Job: make the disc of a wheel's brake turn with the wheel, at 6.5 N·m.

All positions run along the axle from the tyre's middle, outboard positive. The brake is fixed on the axle from 0 to 18 mm and has a 42 mm bore. Its captive disc lies at 13 to 16 mm, has a hexagon hole 35 mm across flats and can hang 0.5 mm off centre. The brake's springs grip the disc until the brake is fed 24 V. The axle is 29.5 mm thick here.

The wheel's outer cover has its inner face at 24 mm. On a 58 mm circle it offers two 5 mm pins, 3 mm proud, and at right angles to them two M4 threads. A ball bearing, 47 mm outside, sits in the cover from 24 mm outward. Your part must keep its outer ring in; the inner ring, 32 mm outside, stands still.

The cover goes on after the brake, by hand, with the disc out of sight. 80 a year, dry inside the sealed wheel.

Blind assembly shapes this part. The disc may hang 0.5 mm off centre, so the nose is 33.4 mm across and always enters the 35 mm hexagon. A cone then widens to 34.6 mm and lifts the disc to the middle. Only after that does the hexagon grow out of a second cone. The brake is fed 24 V meanwhile, or its springs would hold the disc where it hangs. The fitter turns the cover until it drops home, and nothing is pressed.

The hexagon is 34.8 mm across flats, and its corners are turned to 40 mm, 1 mm clear of the brake's bore. A 30.5 mm bore clears the axle.

The 68 mm flange, 3 mm thick, covers the outer 2 mm of the bearing's ring. A 42 mm recess, 1 mm deep and bevelled to 43 mm at its mouth, keeps it off the inner ring. Pins in 5.1 mm holes carry the torque, 6.5 / 0.058 = 112 N each, and the screws only clamp.

It is turned from C45, then milled for the hexagon and drilled.

CAD program (FreeCAD, mm):

```python
"""Brake hub."""

import math
import FreeCAD as App
import Part
from FreeCAD import Vector

CLEAR = {3: 3.4, 4: 4.5, 5: 5.5, 6: 6.6, 10: 11}
LEAD_IN = 0.5


def ring(d, count, start=0, centre=(0, 0)):
    """Evenly spaced points on a circle."""
    turns = [math.radians(start + 360 * k / count) for k in range(count)]
    return [(centre[0] + d / 2 * math.cos(a), centre[1] + d / 2 * math.sin(a)) for a in turns]


HUB_HALF = 24
BRAKE_D = 75
DISC_FLATS = 35
DISC_PINS = ring(58, 2)
HUB_FLANGE_Z = 21
HUB_FLATS = DISC_FLATS - 0.2
HUB_PIN_HOLE = 5.1
HUB_HOLES = ring(58, 2, 90)
BRAKE_HUB = [(33.4, 2.5, 3.5), (34.6, 7, 8), (40, 12.5, HUB_FLANGE_Z), (68, HUB_FLANGE_Z, HUB_HALF)], [(30.5, 2.5, 23), (42, 23, HUB_HALF)]


def rod(d, z0, z1, at=(0, 0)):
    return Part.makeCylinder(d / 2, z1 - z0, Vector(at[0], at[1], z0))


def holes(d, z0, z1, at):
    return [rod(d, z0, z1, p) for p in at]


def polygon(points):
    return Part.Face(Part.makePolygon(points + points[:1]))


def hexagon(across_flats, z0, z1):
    corners = ring(across_flats / math.cos(math.pi / 6), 6)
    return polygon([Vector(x, y, z0) for x, y in corners]).extrude(Vector(0, 0, z1 - z0))


def revolved(points):
    half = polygon([Vector(r, 0, z) for r, z in points])
    # Start the turn between a corner and a flat of the hexagon, so the seam stays off the corners
    half.rotate(Vector(0, 0, 0), Vector(0, 0, 1), 15)
    return half.revolve(Vector(0, 0, 0), Vector(0, 0, 1), 360)


def stepped(steps, inside=False):
    """The (radius, z) line of a stepped shaft or bore, with a lead-in on each corner that stands out. A cone joins two steps that lie apart."""
    way, line = -1 if inside else 1, []
    for k, (d, z0, z1) in enumerate(steps):
        for z, neighbour, ahead in ((z0, k - 1, 1), (z1, k + 1, -1)):
            rise = way * (d - steps[neighbour][0]) / 2 * (z in steps[neighbour][1:]) if 0 <= neighbour < len(steps) else LEAD_IN
            c = min(rise, LEAD_IN)
            line += [(d / 2 - way * c, z), (d / 2, z + ahead * c)][::ahead] if c > 0.1 else [(d / 2, z)]
    return [p for k, p in enumerate(line) if k == 0 or math.dist(p, line[k - 1]) > 1e-6]


def turned(outside, bore):
    return revolved(stepped(outside) + stepped(bore, True)[::-1])


hub = hexagon(HUB_FLATS, 0, HUB_FLANGE_Z)
hub = hub.fuse(rod(BRAKE_D, HUB_FLANGE_Z, HUB_HALF))
hub = hub.common(turned(*BRAKE_HUB)).removeSplitter()
hub = hub.cut(holes(HUB_PIN_HOLE, HUB_FLANGE_Z, HUB_HALF, DISC_PINS))
hub = hub.cut(holes(CLEAR[4], HUB_FLANGE_Z, HUB_HALF, HUB_HOLES))

result = hub
Part.show(result)
```
